Please design the cross member at the front of a robot's chassis frame. It ties two side rails together and carries a sensor mast through two short arms.

Datum: the middle between the side rails, at the height of their top faces.
- Side rails: 25 mm square steel tubes, inner faces 369 mm apart. Their front ends are flush with your front face.
- Arms: two 25 mm square steel tubes that butt on your front face at 58 mm either side, tops at datum height.
- A steel plate lies on top of everything at datum height.
- A scanner's top is 32 mm below the datum. Behind your front face, 30 mm is free.

Worst load: a person pushes the mast rearward with 120 N, 416 mm above your centre line. It is indoors, under covers. We need 100 a year.

The push twists the member: 120 N × 416 mm = 50 N m, half to each end. A closed tube suits twist, and the side rails are already 25 mm square, so the same section gives flush faces for the plate and straight butt welds.

I take 25 × 25 × 2 mm tube in S235. Shear is 25,000 / (2 × 23² × 2) = 12 MPa. Bending from the push adds 60 N × 126 mm / 1,228 mm³ = 6 MPa. Both are small, so the wall is set by easy welding rather than strength.

The tube is sawn square to 369 mm, which just fills the space between the rails. It hangs 25 mm below the plate and so clears the scanner by 7 mm. It has no holes: rails and arms are welded to it, and the plate is screwed to them instead. The frame is powder coated after welding.

CAD program (CadQuery, mm):

```python
"""Front rail. The origin is the tube's middle, 12.5 mm below the brief's datum."""

import cadquery as cq

TUBE, TUBE_WALL, TUBE_R = 25, 2, 3
PILLAR_X = 197


def box_tube(width, height, length, wall=TUBE_WALL):
    """Rectangular tube along x, about its middle."""
    outer = cq.Workplane("YZ").rect(width, height).extrude(length / 2, both=True).edges("|X").fillet(TUBE_R)
    bore = (
        cq.Workplane("YZ")
        .rect(width - 2 * wall, height - 2 * wall)
        .extrude(length / 2, both=True)
        .edges("|X")
        .fillet(TUBE_R - wall)
    )
    return outer.cut(bore)


size = TUBE
length = 2 * PILLAR_X - TUBE
wall = TUBE_WALL

result = box_tube(size, size, length, wall)
```
